This piece closes the rear of a small brushless motor and is also the surface that its holding brake rubs on. Depths are from the brake face into the motor; angles start at one housing screw.

- Motor housing: joint face at 8 mm, 84 outside, bore 70. Four M3 screws on radius 38.5 pass through to it.
- Rear bearing 10 × 26 × 8 mm, its inner side at 11 mm. It must slide lengthwise under a spring washer of 25.5 mm outside diameter, pressed to 1 mm.
- Brake: a 40 mm lined disc, 1 N m, its body held by three M3 screws on radius 24 at 90°, 210° and 330°. The disc's 14 mm hub is keyed to the shaft and turns with it.
- A sensor plug 6 mm wide passes through on radius 28 at 120°.
- Dry inside. Yearly need: 400.

Brake linings would wear an aluminium face, so the shield is turned from C45 steel. It is blackened against rust, except on the friction face, which stays bare and dry.

- The disc is 84 mm across and 8 mm thick to the joint. A spigot of 69.96 mm, 2.5 mm long, centres it in the housing's bore.
- Spigot and bearing seat are turned in one chucking, so the rotor runs true to the stator.
- The seat is 26.01 mm, a sliding fit that lets the bearing float. It starts 2 mm behind the brake face. The lip left there, with a 21 mm hole, backs the spring washer.
- A 36 mm collar carries the seat on to 12 mm, 1 mm past the bearing, without thickening the whole disc.
- The brake's M3 threads run through 10.5 mm of steel. An 8 mm hole passes the sensor plug.

The part in CadQuery (millimetres):

```python
"""End shield. Steel, as the brake's disc rubs on it. The rear bearing floats in it on a spring washer, which keeps the rotor against the front bearing.
The brake face lies at z = 50, and z runs on into the motor."""

import math
import cadquery as cq

CLEAR = {3: 3.4, 4: 4.5, 5: 5.5, 6: 6.6, 8: 9}  # clearance holes for screws
DRIVE_D = 84
SPIGOT_PLAY = 0.04
FLOATING = 0.01
REAR_BEARING = (10, 26, 8)
MOTOR_Z0 = 58
STATOR_D = 70
SHIELD_T = 8
SHIELD_LIP = 2
PRELOAD_GAP = 1
LID_R = 38.5
SHIELD_Z = MOTOR_Z0 - SHIELD_T
BRAKE_R = 24
HALL_ANGLE, HALL_HOLE_R, HALL_HOLE_D = 120, 28, 8  # the Hall sensors' plug passes through the end shield here
EDGE = 0.5  # lead-in chamfer on each corner that stands out


def ring_of(radius, count, start=0):
    return [(radius * math.cos(math.radians(start + 360 * k / count)), radius * math.sin(math.radians(start + 360 * k / count))) for k in range(count)]


LID_SCREWS = ring_of(LID_R, 4)
BRAKE_SCREWS = ring_of(BRAKE_R, 3, 90)
HALL_HOLE = ring_of(HALL_HOLE_R, 1, HALL_ANGLE)
PRELOAD_Z = SHIELD_Z + SHIELD_LIP
REAR_BEARING_Z = PRELOAD_Z + PRELOAD_GAP
REAR_BEARING_END = REAR_BEARING_Z + REAR_BEARING[2]

SPIGOT_END = MOTOR_Z0 + 2.5
SHIELD_END = REAR_BEARING_END + 1
FLANGE_R = DRIVE_D / 2
SPIGOT_R = (STATOR_D - SPIGOT_PLAY) / 2
BOSS_R = (REAR_BEARING[1] + 10) / 2
LIP_R = (REAR_BEARING[1] - 5) / 2
SEAT_R = (REAR_BEARING[1] + FLOATING) / 2

# half the section, as (radius, z)
section = [
    # flange
    (FLANGE_R - EDGE, SHIELD_Z),
    (FLANGE_R, SHIELD_Z + EDGE),
    (FLANGE_R, MOTOR_Z0 - EDGE),
    (FLANGE_R - EDGE, MOTOR_Z0),
    # spigot in the stator
    (SPIGOT_R, MOTOR_Z0),
    (SPIGOT_R, SPIGOT_END - EDGE),
    (SPIGOT_R - EDGE, SPIGOT_END),
    # boss around the bearing
    (BOSS_R, SPIGOT_END),
    (BOSS_R, SHIELD_END - EDGE),
    (BOSS_R - EDGE, SHIELD_END),
    # bearing seat
    (SEAT_R + EDGE, SHIELD_END),
    (SEAT_R, SHIELD_END - EDGE),
    (SEAT_R, PRELOAD_Z),
    # lip under the spring washer
    (LIP_R + EDGE, PRELOAD_Z),
    (LIP_R, PRELOAD_Z - EDGE),
    (LIP_R, SHIELD_Z + EDGE),
    (LIP_R + EDGE, SHIELD_Z),
]

shield = (
    cq.Workplane("XZ")
    .polyline(section)
    .close()
    .revolve(360, (0, 0, 0), (0, 1, 0))
    .copyWorkplane(cq.Workplane("XY", origin=(0, 0, SHIELD_END)))
    .pushPoints(LID_SCREWS)
    .hole(CLEAR[3])
    .pushPoints(HALL_HOLE)
    .hole(HALL_HOLE_D)
    .pushPoints(BRAKE_SCREWS)
    .hole(3)
)

result = shield
```
